We need the piece that holds one arm of a spraying drone in its body. Datum: the aircraft's centre on the arm's axis, x outward, z up.

The arm is a 40 mm carbon tube that starts at x = 75, with a 4.1 mm hole in its underside at x = 85. It lies between two 3 mm plates whose inner faces are at z = ±25. Both plates have 7.1 mm holes on the arm's line at x = 85 and 149. At the same two stations there are 4.5 mm holes at y = ±16 in the lower plate and y = ±25.5 in the upper.

The rotor lifts 215 N at x = 700. The tube must not slip or turn, its roll and depth must be set by that 4.1 mm hole, and a depot must be able to change it. Stay between x = 70 and 155.5. 2,400 a year.

The moment at x = 149 is 215 x 0.551 = 118 N m, and nothing else holds the arm. So I use wrought 6061-T6: an extruded section, sawn, bored to 40.05 and milled.

Two collars, 12 mm wide and with their middles 64 mm apart, share the moment as 1.9 and 2.1 kN. Webs 2.5 mm thick join them, with 5 mm fillets at their roots. One side of each collar is slit, and the web there stops below the slit, so each collar closes on its own. The pinch screw comes down through the upper plate and holds that too.

Pegs of 7 mm enter both plates. They carry the push and pull, about 125 N m / 53 mm / 2 = 1.2 kN each, so the M4 screws aren't sheared. The lower peg at x = 85 is tapped for a screw that enters the tube's hole. I estimate 158 MPa at worst under 114 N m, so about 158 x 125 / 114 = 173 MPa under the full 125 N m, which is 0.72 of the 240 MPa yield; a load test should confirm it.

The part in CadQuery (millimetres):

```python
"""Root clamp. Two slit collars on two webs, cut from an extrusion. The webs carry the arm's moment into the plates as push and pull.
Pinched with 2 kN a screw and bent by 125 N m, it stands at an estimated 173 MPa, 0.72 of its yield, even if the tube slides."""

import cadquery as cq

TUBE_D = 40
PLATE_T = 3
CLAMP_R, CLAMP_T, CLAMP_HALF, CLAMP_W = (85, 149), 12, 25, 62
CLAMP_TOP_X, CLAMP_FOOT_X, CLAMP_SLIT, CLAMP_BORE = 25.5, 16, (5, 7.4), TUBE_D + 0.05
CLAMP_X, CLAMP_LEAD = (CLAMP_R[0] - CLAMP_T / 2, CLAMP_R[1] + CLAMP_T / 2), 0.8
CLAMP_SECTION = [(24.5, -CLAMP_HALF), (CLAMP_W / 2, -4), (CLAMP_W / 2, CLAMP_HALF)]
WEB_Y, WEB_ROUND = (21, 23.5), 5  # the webs' inner and outer faces, and the fillets at their roots
CLAMP_PEG, PEG_LEAD = 7, 0.4  # pegs in both plates take the arm's push and pull; a screw through one of them sets the tube's roll and depth
LOWER_FACE = -CLAMP_HALF - PLATE_T
PITCHES = {3: 0.5, 4: 0.7, 5: 0.8, 6: 1, 10: 1.5}


def mirrored(half):
    return [*half, *[(-x, y) for x, y in reversed(half)]]


def block(xs, ys, zs):
    return cq.Workplane("XY", origin=(xs[0], ys[0], zs[0])).box(xs[1] - xs[0], ys[1] - ys[0], zs[1] - zs[0], centered=False)


def drilled(points, z, d, depth):
    """Holes from height z; a negative depth runs down."""
    return cq.Workplane("XY", origin=(0, 0, z)).pushPoints(points).circle(d / 2).extrude(depth)


def tapped(points, z, size, depth, way=1):
    drill_depth = round(depth + 1.7 * PITCHES[size], 1)
    return drilled(points, z, size, way * depth).union(drilled(points, z, size - PITCHES[size], way * drill_depth))


def clamp_pockets():
    """Between the collars: the window from web to web, and the notch outside each web."""
    length, middle = CLAMP_R[1] - CLAMP_R[0] - CLAMP_T, sum(CLAMP_R) / 2
    window = cq.Workplane("XY").box(length, 2 * WEB_Y[0], 2 * CLAMP_HALF).edges("|Z").fillet(WEB_ROUND)
    notch = cq.Workplane("XY").box(length, 3 * WEB_ROUND, 2 * CLAMP_HALF).edges("|Z").fillet(WEB_ROUND)
    return [window.translate((middle, 0, 0)), *[notch.translate((middle, s * (WEB_Y[1] + 1.5 * WEB_ROUND), 0)) for s in (-1, 1)]]


(inner, outer), bore = CLAMP_X, CLAMP_BORE / 2
part = cq.Workplane("YZ", origin=(inner, 0, 0)).polyline(mirrored(CLAMP_SECTION)).close().extrude(outer - inner)
for pocket in clamp_pockets():
    part = part.cut(pocket)
part = part.cut(block((inner + CLAMP_T, outer - CLAMP_T), (0, CLAMP_W), (CLAMP_SLIT[1], CLAMP_HALF)))

pegs = (
    cq.Workplane("XY", origin=(0, 0, CLAMP_HALF))
    .pushPoints([(r, 0) for r in CLAMP_R])
    .circle(CLAMP_PEG / 2)
    .extrude(PLATE_T)
    .faces(">Z")
    .edges()
    .chamfer(PEG_LEAD)
)
part = part.union(pegs).union(pegs.mirror("XY"))

tube = (
    cq.Workplane("XY")
    .polyline([(inner, 0), (inner, bore), (outer - CLAMP_LEAD, bore), (outer, bore + CLAMP_LEAD), (outer, 0)])
    .close()
    .revolve(360, (0, 0, 0), (1, 0, 0))
)
part = part.cut(tube).cut(block(CLAMP_X, (0, CLAMP_W), CLAMP_SLIT))

feet = [(r, s * CLAMP_FOOT_X) for r in CLAMP_R for s in (-1, 1)]
fixed_side = [(r, -CLAMP_TOP_X) for r in CLAMP_R]
slit_side = [(r, CLAMP_TOP_X) for r in CLAMP_R]
part = (
    part.cut(tapped(feet, -CLAMP_HALF, 4, 8.2))
    .cut(tapped(fixed_side, CLAMP_HALF, 4, 10.5, way=-1))
    .cut(drilled(slit_side, CLAMP_HALF, 4.5, -(CLAMP_HALF - CLAMP_SLIT[1] + 0.5)))
    .cut(tapped(slit_side, CLAMP_SLIT[0], 4, 8.5, way=-1))
    .cut(tapped([(CLAMP_R[0], 0)], LOWER_FACE, 4, 10))
)

result = part
```
